One soft part has to shut the tap of a hot water urn and keep the drink away from the spring above it. Heights are from the seat.

- The seat is a flat ring, 8.6 inside and 12.4 outside. The chamber round it widens from 16 to 19.5 across at a ledge, height 17.
- Above the ledge is a 23 recess. A bonnet comes down to 18.5 there, with a bore of 19 through which this part may rise.
- The stem ends in a barb: neck 4 across and 2 long, head 6 across, tip at 3. Above the neck is an 11.5 flange at 7.5, on which an 11 mm spring stands.
- The spring presses with 29 N. The stem lifts by 4.1, at most 4.8, many times a day.
- Water near boiling, coffee, scale.
- No tool for cleaning or fitting at the stem.
- 20,000 are needed each year.

Near-boiling drink and constant flexing point to silicone, pressed in one piece. A sliding seal on the stem would wear and collect scale, so the part is a cup with a rolling fold.

Its nose is solid for 3.4 mm and stands 0.4 mm lower than the seat when free, so it is always pressed. 29 N on about 37 mm² of ring gives 0.8 MPa, far above the water's pressure.

From the nose a 0.8 mm wall rises round the spring, folds over and comes down to the rim. The two walls of the fold are 1.6 mm apart. When the stem lifts, the fold rolls upward into the bonnet's bore and nothing slides.

The rim is 22.4 mm across and 1.85 mm thick. The bonnet leaves it 1.5 mm, a squeeze of 19%, which seals the spring's room. The socket copies the barb, so the cup snaps on and strips off its moulding pin.

The part in OpenSCAD (millimetres):

```openscad
// Seat cup. z = 0 lies 10.5 above the seat, and the nose points down.

$fn = 96;

SEAT_Z = -10.5;
LEDGE_Z = 6.5;
SPRING_Z = -1;
CUP_RIM = 1.5;

nose = SEAT_Z - 0.4;
rim = LEDGE_Z + CUP_RIM + 0.35;
floor = SPRING_Z - 2;

function unit(v) = v / norm(v);
function xy(p) = [p[0], p[1]];

// Arc of radius r that rounds corner p between its neighbours a and b
function fillet(a, p, b, r) =
    let (
        u = unit(a - p),
        v = unit(b - p),
        half = acos(u * v) / 2,
        centre = p + unit(u + v) * r / sin(half),
        start = p + u * r / tan(half) - centre,
        from = atan2(start[1], start[0]),
        sweep = (cross(u, v) < 0 ? 1 : -1) * (180 - 2 * half),
        steps = ceil($fn * abs(sweep) / 360)
    )
    [for (i = [0:steps])
        centre + r * [cos(from + sweep * i / steps), sin(from + sweep * i / steps)]];

// Points are [x, y], or [x, y, r] for a corner with a fillet
function rounded(pts) =
    let (n = len(pts))
    [for (i = [0:n - 1])
        each len(pts[i]) == 3
            ? fillet(xy(pts[(i + n - 1) % n]), xy(pts[i]), xy(pts[(i + 1) % n]), pts[i][2])
            : [pts[i]]];

// Half section as (radius, height)
module section() {
    polygon(rounded([
        [0, nose], [6.3, nose, 0.8], [6.8, floor], [6.8, 10.2, 0.7], [8.4, 10.2, 0.7], [8.4, LEDGE_Z],
        [11.2, LEDGE_Z], [11.2, rim], [9.2, rim], [9.2, 11, 1.5], [6, 11, 1.5],
        [6, floor], [2, floor], [2, floor - 2], [3, floor - 2], [3, floor - 3],
        [2, floor - 4.5], [0, floor - 4.5],
    ]));
}

module cup() {
    rotate_extrude() section();
}

cup();
```
